In a servo gearbox this wheel takes the drive from a fast pinion and hands it to a second pinion on its own axis, which sits on top of a fixed tower; it sees 0.3 N·m at stall and 720 rpm, in grease. With z 0 at its underside, the driving pinion (11 teeth, module 0.3, 20°, shift +0.5) stands 9 mm away with full teeth from z −0.3 to 1.45, and the tower is 6.8 mm in diameter and ends at z 3.8 under a 0.2 mm shim. The carried pinion is hardened, with 9 teeth of module 0.4 and shift +0.5, their tips turned to 4 mm from its end on the shim at z 4 to a shoulder at z 6.2; another gear of 5.95 mm turns 9 mm away above z 2, a wheel sweeps over everything at z 6.5, and 4,000 are wanted a year.

The tower stands where a plain hub would be, so the wheel becomes a cup over it, with the teeth on a rim at its foot. The bore of 7.6 mm clears the tower by 0.4 mm all round. The cup is 10 mm outside, which leaves 1.2 mm of wall and 1 mm to the neighbouring gear.

The centres give 2 × 9 / 0.3 − 11 = 49 teeth. At stall they carry 300 / 7.35 = 41 N, on a rim 1.5 mm wide.

The roof is 2 mm thick and ends flush with the pinion's shoulder at z 6.2, 0.3 mm under the wheel above. It starts 0.2 mm above the pinion's end, so only the pinion rubs on the shim.

The wheel is turned from stainless 420, broached and hobbed. Induction hardens the toothed rim alone. The hub stays soft, keeps its broached size and grips the pinion's turned-down tips 0.02 mm tight, while the flanks carry the torque.

CAD program (CadQuery, mm):

```python
"""Far wheel."""

import math
import cadquery as cq

LEAD_IN, LEAD_ANGLE = 0.3, 30  # depth of the bore's lead-in, and its angle to the axis
LEAD_FLARE = LEAD_IN * math.tan(math.radians(LEAD_ANGLE))
TOWER_Z = 5.8  # this, FAR_Z and FAR_PINION_Z count from a level 2 mm under the wheel; the wheel itself is drawn with its underside at z 0
FINE_THINNING, COARSE_THINNING = 0.015, 0.008  # taken off each tooth's thickness, for backlash
FAR_WHEEL = (0.3, 49, -0.5, 15, FINE_THINNING)
FAR_PINION = (0.4, 9, 0.5, 4.7, COARSE_THINNING)
PRESSURE_ANGLE = 20
SHIM_T = 0.2
PRESS = 0.02  # on the diameter, of the soft hub, which hangs on its pinion by this grip alone
FAR_Z, FAR_WHEEL_T, FAR_CUP_D, FAR_CUP_H, FAR_CUP_BORE, FAR_CUP_CHAMFER = 2, 1.5, 10, 6.2, 7.6, 0.4
FAR_PINION_Z = TOWER_Z + SHIM_T
FAR_STUB_D = 4
FAR_STUB_L = FAR_Z + FAR_CUP_H - FAR_PINION_Z
FAR_ROOF_T = FAR_STUB_L - 0.2  # only the pinion's ground end bears on the shim


def polar(r, angle):
    return r * math.cos(angle), r * math.sin(angle)


def root_d(gear):
    module, teeth, shift = gear[:3]
    return module * (teeth + 2 * shift - 2.5)


def flank(gear, outside=None, angle=PRESSURE_ANGLE):
    """Radius and half the tooth's angle at the root, and at the start, middle and end of the involute."""
    module, teeth, shift, tip_d, thinning = gear
    alpha, pitch_r = math.radians(angle), module * teeth / 2
    base_r, tip_r, root_r = pitch_r * math.cos(alpha), (outside or tip_d) / 2, root_d(gear) / 2
    at_base = (module * (math.pi / 2 + 2 * shift * math.tan(alpha)) - thinning) / (2 * pitch_r) + math.tan(alpha) - alpha
    start_r = max(base_r, root_r + 0.1 * module)
    rolls = [(r, math.acos(base_r / r)) for r in (start_r, (start_r + tip_r) / 2, tip_r)]
    points = [(r, at_base - math.tan(a) + a) for r, a in rolls]
    return [(root_r, points[0][1] + (start_r - root_r) / (3 * root_r)), *points]


def toothed(gear, outside=None, angle=PRESSURE_ANGLE):
    """A gear's outline, with a tooth on +x."""
    side, pitch = flank(gear, outside, angle), 2 * math.pi / gear[1]
    root_r, tip_r = side[0][0], side[3][0]
    outline = cq.Workplane("XY").moveTo(*polar(root_r, -side[0][1]))
    for k in range(gear[1]):
        turn = k * pitch
        rise = [polar(r, turn - half) for r, half in side]
        fall = [polar(r, turn + half) for r, half in side]
        outline = (
            outline.lineTo(*rise[1])
            .threePointArc(rise[2], rise[3])
            .threePointArc(polar(tip_r, turn), fall[3])
            .threePointArc(fall[2], fall[1])
            .lineTo(*fall[0])
            .threePointArc(polar(root_r, turn + pitch / 2), polar(root_r, turn + pitch - side[0][1]))
        )
    return outline.close()


def serration(pinion, stub_d, press=PRESS):
    """A wheel's bore: it grips the tips of its pinion's turned-down teeth, and their flanks carry the torque."""
    return toothed(pinion, outside=stub_d - press)


def turned(points):
    """A half section (radius, z), revolved about z."""
    return cq.Workplane("XZ").polyline(points).close().revolve(360, (0, 0), (0, 1))


def mouth(d, z, way, flare=LEAD_FLARE):
    """A bore's lead-in at z; way is 1 where the bore runs up from there, and -1 where it runs down."""
    return turned([(0, z), (d / 2 + flare, z), (d / 2, z + way * LEAD_IN), (0, z + way * LEAD_IN)])


wheel = (
    toothed(FAR_WHEEL)
    .extrude(FAR_WHEEL_T)
    .union(cq.Workplane("XY").circle(FAR_CUP_D / 2).extrude(FAR_CUP_H))
    .faces(">Z")
    .edges()
    .chamfer(FAR_CUP_CHAMFER)
    .cut(cq.Workplane("XY").circle(FAR_CUP_BORE / 2).extrude(FAR_CUP_H - FAR_ROOF_T))
    .cut(mouth(root_d(FAR_PINION), FAR_CUP_H, -1))
    .cut(serration(FAR_PINION, FAR_STUB_D).extrude(FAR_CUP_H))
)

result = wheel
```
